This is the skin of one float of a small litter-collecting boat, used in fresh water. One is needed a year.

Datum: x from the float's centreline, y aft from the deck's front edge, depth down from the deck's underside.
- Carry 2.6 kg with at least 50 mm of side dry; weigh under 0.45 kg.
- A 120 mm wide deck is bonded on top. Its screw heads, 7.6 mm across, hang below it at x ±40, y 260 and 463.
- A bow plate closes the front at y 3 (top), 33 (44 deep) and 103 (118 deep). A transom closes the rear from y 527 (top) to 622 (118 deep).
- Two M6 basket bosses seat on an upright face at x 58, y 119 and 350, 26 deep.
- Plates 55 x 126 mm are welded under a flat bottom, 119 deep, at y 175 and 555.
- Rigid foam is poured in from above.

For one float a year a mould is out, so I fold the skin from a single laser-cut sheet of 5052, which welds well and stands fresh water. Six bends make it: two at the bottom, two at the chines and two for the top flanges.

The sides stand upright at x ±58 for the bosses, then slope in below 44 mm to a bottom 62 mm wide, whose flat takes the 55 mm plates. With water 60 mm below the deck the section is about 49 cm² over 52 cm, or 2.6 litres, so the load leaves 60 mm dry.

Foam backs the skin, so 0.76 mm is enough, and the shell weighs about 0.36 kg. The flanges are 12 mm wide. They end at x ±46 and clear the deck's screw heads by 2 mm, and the gap between them is open for pouring. The bosses get 6.4 mm holes. The bottom's two end edges are broken by 0.2 mm, because they stand out under the end plates.

The model, in OpenSCAD:

```openscad
// Left hull shell.
//
// x and y are the brief's; z runs up, and the deck's underside lies at z = 189.24, so depth is 189.24 - z.

$fn = 96;

EPS = 0.01;
M6_CLEAR = 6.4;
EDGE_BREAK = 0.2;
DECK_T = 0.76;
DECK_Z = 190;
SHEER_Z = DECK_Z - DECK_T;
HULL_W = 116;
CHINE_Z = DECK_Z - 45;
BOW_RAKE = 35;
BOW_Y = 3;
BOTTOM_W = 62;
BOTTOM_Z = DECK_Z - 120;
ENTRY_RAKE = 43;
TRANSOM_Y = 527;
TRANSOM_RAKE = 39;
SHELL_T = 0.76;
SHELL_R = 1.2;
SHELL_FLANGE = 12;
FLOOR_Z = BOTTOM_Z + SHELL_T;
CEILING_Z = SHEER_Z - SHELL_T;
BOSS_YS = [119, 350];
BOSS_Z = DECK_Z - 27;

function rake(height, angle) = height * tan(angle);

// Where the raked bow meets the shell at height z.
function stem_y(z) =
    BOW_Y + rake(CEILING_Z - max(z, CHINE_Z), BOW_RAKE) + rake(max(CHINE_Z - z, 0), ENTRY_RAKE);

HEEL_Y = TRANSOM_Y + rake(CEILING_Z - FLOOR_Z, TRANSOM_RAKE);
STEM = [for (z = [FLOOR_Z, CHINE_Z, CEILING_Z]) [stem_y(z), z]];
HULL_HALF = [[BOTTOM_W / 2, BOTTOM_Z], [HULL_W / 2, CHINE_Z], [HULL_W / 2, SHEER_Z]];

function both_sides(half) =
    concat(half, [for (i = [len(half) - 1 : -1 : 0]) [-half[i][0], half[i][1]]]);

// Extrudes an x-z section from y = start to y = end.
module along_y(start, end) {
    translate([0, end, 0])
        rotate([90, 0, 0])
            linear_extrude(end - start)
                children();
}

// Extrudes a y-z profile to both sides of the centreline.
module across_x(width) {
    rotate([90, 0, 90])
        linear_extrude(width, center = true)
            children();
}

// The shell from the side, between the inner faces of bow plate and transom.
module hull_profile() {
    polygon([
        [HEEL_Y, 0], [HEEL_Y, FLOOR_Z], [TRANSOM_Y, CEILING_Z], [TRANSOM_Y, DECK_Z],
        [BOW_Y, DECK_Z], STEM[2], STEM[1], STEM[0], [stem_y(FLOOR_Z), 0]
    ]);
}

module hull_section(inset = 0) {
    offset(r = SHELL_R + SHELL_T - inset)
        offset(delta = -(SHELL_R + SHELL_T))
            polygon(both_sides(HULL_HALF));
}

module hull_shell_blank() {
    difference() {
        intersection() {
            difference() {
                along_y(0, HEEL_Y + EPS) hull_section();
                along_y(-EPS, HEEL_Y + 2 * EPS) hull_section(SHELL_T);
                translate([0, HEEL_Y / 2, SHEER_Z])
                    cube([HULL_W - 2 * SHELL_FLANGE, HEEL_Y + 4 * EPS, 4 * SHELL_T], center = true);
            }
            across_x(2 * HULL_W) hull_profile();
        }
        for (y = BOSS_YS)
            translate([HULL_W / 2 - 2 * SHELL_T, y, BOSS_Z])
                rotate([0, 90, 0])
                    cylinder(d = M6_CLEAR, h = 2 * SHELL_T + EPS);
    }
}

// Breaks the outer edge of an end face at y = 0, with the shell towards +y;
// side is the y-z area in which it cuts.
module end_break(side) {
    layer = 0.001;
    difference() {
        across_x(HULL_W) polygon(side);
        hull() {
            along_y(-EPS, -EPS + layer) hull_section(EDGE_BREAK + EPS);
            along_y(EDGE_BREAK + EPS, EDGE_BREAK + EPS + layer) hull_section(-EPS);
        }
    }
}

// The bottom's two ends stand out under bow plate and transom.
module left_hull_shell() {
    reach = EDGE_BREAK + EPS;
    difference() {
        hull_shell_blank();
        // bow end, up to the plane of the raked entry
        translate([0, stem_y(FLOOR_Z), 0])
            end_break([
                [-1, BOTTOM_Z - 1], [reach, BOTTOM_Z - 1],
                [reach, FLOOR_Z - reach / tan(ENTRY_RAKE)], [0, FLOOR_Z], [-1, BOTTOM_Z]
            ]);
        // heel, running out into the raked transom edge
        translate([0, HEEL_Y, 0])
            mirror([0, 1, 0])
                end_break([
                    [-1, BOTTOM_Z - 1], [reach, BOTTOM_Z - 1],
                    [reach, FLOOR_Z + 0.5], [-1, FLOOR_Z + 0.5]
                ]);
    }
}

left_hull_shell();
```
